Cooling water for a hood inside our vacuum pump arrives by hose. We need the fitting that joins the hose connection to the pump's thin water tube.

The tube is stainless, 6 mm outside and 4 mm inside, and sticks out level from the pump. Its end is 336 mm from the pump's axis, and the fitting may cover its last 10 mm. The customer screws in a G1/4 male connector with a thread about 8 mm long, sealed by a flat ring of 14 x 18 mm. The return tube runs parallel, 160 mm away, so there is room for spanners.

The tube is easily twisted or bent, so tightening the connector must not load it. Hoses have their own support; up to 14 N sideways may still reach the fitting. Water is at 4 bar, and the outside is in workshop air. Plan for 120 a year.

Tightening a G1/4 connector would twist a 6 mm tube, so the fitting has a 19 mm hexagon for a second spanner. It is turned from brass, which resists water, cuts cleanly and can be silver-brazed to stainless.

The tube's hole is 6.1 mm, which leaves 0.05 mm all round for the braze. With 8 mm of tube inside, the joint has 3.14 x 6 x 8 = 150 mm2. Water at 4 bar pulls the fitting off the tube with 0.4 x 28 = 11 N, which is under 0.1 MPa in the joint. The 14 N sideways counts for more: at the port, 40 mm from the middle of the joint, it gives 14 x 40 = 560 Nmm, or about 560 / (3.14 x 3 x 3 x 8) = 2.5 MPa of shear. Silver braze carries that easily.

The thread is 11 mm deep in a 14 mm drilling, enough for the connector's 8 mm. The end face is 18.6 mm across and supports the whole sealing ring.

The hexagon is only 8 mm long, so the drilling runs past it. The 13.2 mm thread would break through a plain 13 mm neck. A cone between neck and hexagon keeps over 2 mm of wall.

CAD program (OpenSCAD, mm):

```openscad
// Supply socket, standing on the end that takes the tube; z points away from the pump.
// The tube's end lies at z = 8.

$fn = 96;

EDGE = 1;
SLIP = 0.2;
BRAZE_GAP = 0.1;
LOOP_D = 6;
HOSE_SOCKET_D = 13;
HOSE_SOCKET_L = 44;
HEXAGON_L = 8;
SUPPLY_FLATS = 19;
PORT_DEPTH = 11;
PORT_DRILLED = 14;
G14 = 13.157;  // ISO 228 G1/4: diameter
PORT_CORE = 11.8;

eps = 0.01;

// An outline of [radius, z], revolved.
module turned(outline) {
    rotate_extrude() polygon(outline);
}

function socket_line(flats) =
    let (r = HOSE_SOCKET_D / 2, corner = 0.56 * flats, neck = HOSE_SOCKET_L - HEXAGON_L)
    [[flats / 2 - SLIP, HOSE_SOCKET_L], [corner, HOSE_SOCKET_L - EDGE], [corner, neck],
     [r, neck - 2.5 * (corner - r)], [r, EDGE], [r - EDGE, 0]];

module hexagon(flats) {
    circle(r = flats / 2 / cos(30), $fn = 6);
}

// A hole of the given depth, down from the top face.
module port_hole(d, depth) {
    translate([0, 0, HOSE_SOCKET_L - depth]) cylinder(d = d, h = depth + eps);
}

module socket(flats, thread) {
    difference() {
        intersection() {
            turned(concat([[0, 0], [0, HOSE_SOCKET_L]], socket_line(flats)));
            translate([0, 0, -eps])
                linear_extrude(HOSE_SOCKET_L + 2 * eps) hexagon(flats);
        }
        translate([0, 0, -eps])
            cylinder(d = LOOP_D + BRAZE_GAP, h = HOSE_SOCKET_L + 2 * eps);
        port_hole(PORT_CORE, PORT_DRILLED);
        port_hole(thread, PORT_DEPTH);
    }
}

socket(SUPPLY_FLATS, G14);
```
